A glass code disc, 42 × 12 × 1 mm, has to be carried on the end of a motor shaft at up to 6000 r/min, square to the axis and always at the same angle. With the shaft's end face as zero and outwards positive, the shaft is 8 mm (7.99) for 7.5 mm back, with a 2 × 2 × 6 key centred at −3.7 that stands 4.8 mm from the axis, an M3 thread in its end, and a shim of 0.1 to 1 mm on its face that sets the disc's height. The disc's near face belongs at 1.5 mm and is centred by its tracks before the glue sets; a lamp stands 15 mm from the axis in front of it, and a fixed board begins at 5.2 mm, with a 10 mm hole for the screw's head. The board's reticle, opposite the lamp, reaches in to 3 mm, 0.5 mm from the glass. The yearly number is 6,000.

Run-out is what matters here, so the hub is turned from 6061-T6 bar, and the disc's seat is cut with the hub held on its finished body. Aluminium is light and cuts quickly.

The hub is 10.5 mm long; its body is 14 mm across and takes 6.5 mm of the shaft in its 8 mm bore. The bore's floor rests on the shim. Beyond it, 3.5 mm of metal with a 3.4 mm hole takes the clamping screw. The hub ends at 4 mm, 1.2 mm short of the board.

A flange 20 mm across and 1.5 mm thick carries the glass and stays 5 mm clear of the lamp. The neck is 11.7 mm in the disc's 12 mm hole, which leaves 0.15 mm all round to centre the tracks.

The keyway is 2 mm wide and 6.3 mm long, open at the front. Its round end starts over the key, so the key's corners don't foul it.

CAD program (build123d, mm):

```python
"""Disc hub.

Z runs outwards from the hub's open end, which lies 6.5 mm behind the shaft's end face.
SHAFT_END, CODE_DISC_AT, DISC_HUB_AT and DISC_HUB_END count from the motor's mounting face instead.
"""

from build123d import *

SHAFT_END = 254
CODE_DISC_AT = 255.5
DISC_SHIM = (3, 6, 0.5)  # DIN 988, chosen from 0.1 to 1 so that the disc runs 0.5 from the reticle, with room for the shaft's end play
DISC_HUB_AT, DISC_HUB_END, DISC_HUB_D, DISC_HUB_FLANGE_D, DISC_HUB_BORE = 247.5, 258, 14, 20, 8
DISC_KEY = (2, 2, 6)
DISC_KEY_SEAT_DEPTH = 1.2
DISC_KEYWAY_L = 6.3
DISC_NECK_D = 11.7  # leaves room to centre the disc by its tracks before the glue sets


def half_section(*points):
    """An outline of (radius, z) or (radius, z, corner radius) points, to revolve about Z."""
    with BuildSketch(Plane.XZ) as section:
        Polygon(*[p[:2] for p in points], align=None)
        for p in points:
            if len(p) > 2:
                fillet(section.vertices().sort_by_distance((p[0], p[1], 0))[0], p[2])
    return section.sketch


DISC_HUB_L, DISC_SEAT = DISC_HUB_END - DISC_HUB_AT, CODE_DISC_AT - DISC_HUB_AT
DISC_HUB_OUTLINE = [
    (DISC_NECK_D / 2 - 0.3, DISC_HUB_L), (DISC_NECK_D / 2, DISC_HUB_L - 0.3), (DISC_NECK_D / 2, DISC_SEAT),
    (DISC_HUB_FLANGE_D / 2, DISC_SEAT), (DISC_HUB_FLANGE_D / 2, DISC_SEAT - 1.5), (DISC_HUB_D / 2, DISC_SEAT - 1.5), (DISC_HUB_D / 2, 0.3), (DISC_HUB_D / 2 - 0.3, 0),
]
DISC_HUB_FLOOR = SHAFT_END + DISC_SHIM[2] - DISC_HUB_AT
DISC_HUB_INSIDE = [(DISC_HUB_BORE / 2 + 0.3, 0), (DISC_HUB_BORE / 2, 0.3), (DISC_HUB_BORE / 2, DISC_HUB_FLOOR), (3.4 / 2, DISC_HUB_FLOOR)]
DISC_KEYWAY_END = DISC_HUB_BORE / 2 - DISC_KEY_SEAT_DEPTH + DISC_KEY[1]  # the keyway's round end begins over the key

with BuildPart() as part:
    revolve(half_section(*DISC_HUB_OUTLINE, *DISC_HUB_INSIDE, (3.4 / 2, DISC_HUB_L)), Axis.Z)
    with BuildSketch():
        SlotCenterPoint((DISC_HUB_BORE / 2, 0), (DISC_KEYWAY_END, 0), DISC_KEY[0])
    extrude(amount=DISC_KEYWAY_L, mode=Mode.SUBTRACT)

result = part.part
```
